This is the wearing ring of a torque limiter. One sits on each side of a steel sprocket, between it and a flat steel face 127 mm across. Both are centred on a hub seat of 63.5 mm diameter, which has a 0.4 mm radius at its root. The sprocket is bored 74 mm and has a loose bush in that bore, 73.95 mm outside and 63.7 mm inside, which the rings must keep from wandering out.

The clamp force is 9.5 kN, and each ring should slip at about 145 N m, dry, in either direction. A jam makes up to 1.8 kW between the two rings for ten seconds. The customer changes them when they have worn by 1.6 mm, with no special tools. There is 4 mm of axial room for each. We need 10,000 a year.

A plain loose ring does it: no rivets or glue, so a worn one just lifts off. I hot-press it in a bakelite friction compound, which stands heat and runs dry against steel.

It uses the full 127 mm outside. Contact with the sprocket starts at its 74 mm bore, which gives 8,370 mm² and 1.1 MPa at 9.5 kN. The effective radius is 51.4 mm, so 145 N m needs a friction coefficient of 0.30, which has to be tested on the chosen compound.

The bore is 64.1 mm. That leaves 0.3 mm all round on the seat. It is less than the 0.4 mm root radius, so with a sharp bore edge the ring at the root couldn't lie flat: the edge would stand on that radius, by 0.01 mm when centred and by up to 0.4 mm when it lies against the seat. Centring by hand wouldn't cure that. So both edges of the bore have a 0.5 mm chamfer, which clears the radius wherever a new ring lies and either way up. The ring still covers 4.4 mm of the bush's 5.1 mm wall, so the bush stays in. Wear takes the chamfer down with the face, but the same rubbing shapes the edge to the radius; a part-worn ring that is taken off and put back may have to rub in again. Thickness is 3.2 mm, half of it for wear. The edges have 1 degree of draft to leave the mould, which takes only 0.06 mm over the thickness.

The part in CadQuery (millimetres):

```python
"""Friction facing."""

import math

import cadquery as cq

OUTER_D = 127
FACING_ID = 64.1          # rides on the seat
BORE_CHAMFER = 0.5        # on both edges, clears the seat's 0.4 root radius either way up
FACING_T = 3.2
FACING_DRAFT = 1

inset = FACING_T * math.tan(math.radians(FACING_DRAFT))
chamfer_inset = BORE_CHAMFER * math.tan(math.radians(FACING_DRAFT))    # the draft over a chamfer's height

# Both the rim and the bore draft into the material towards the top
facing = (
    cq.Workplane("XZ")
    .polyline([
        (FACING_ID / 2 + BORE_CHAMFER, 0),
        (OUTER_D / 2, 0),
        (OUTER_D / 2 - inset, FACING_T),
        (FACING_ID / 2 + inset + BORE_CHAMFER, FACING_T),
        (FACING_ID / 2 + inset - chamfer_inset, FACING_T - BORE_CHAMFER),
        (FACING_ID / 2 + chamfer_inset, BORE_CHAMFER),
    ])
    .close()
    .revolve(360, (0, 0, 0), (0, 1, 0))
)

result = facing
```
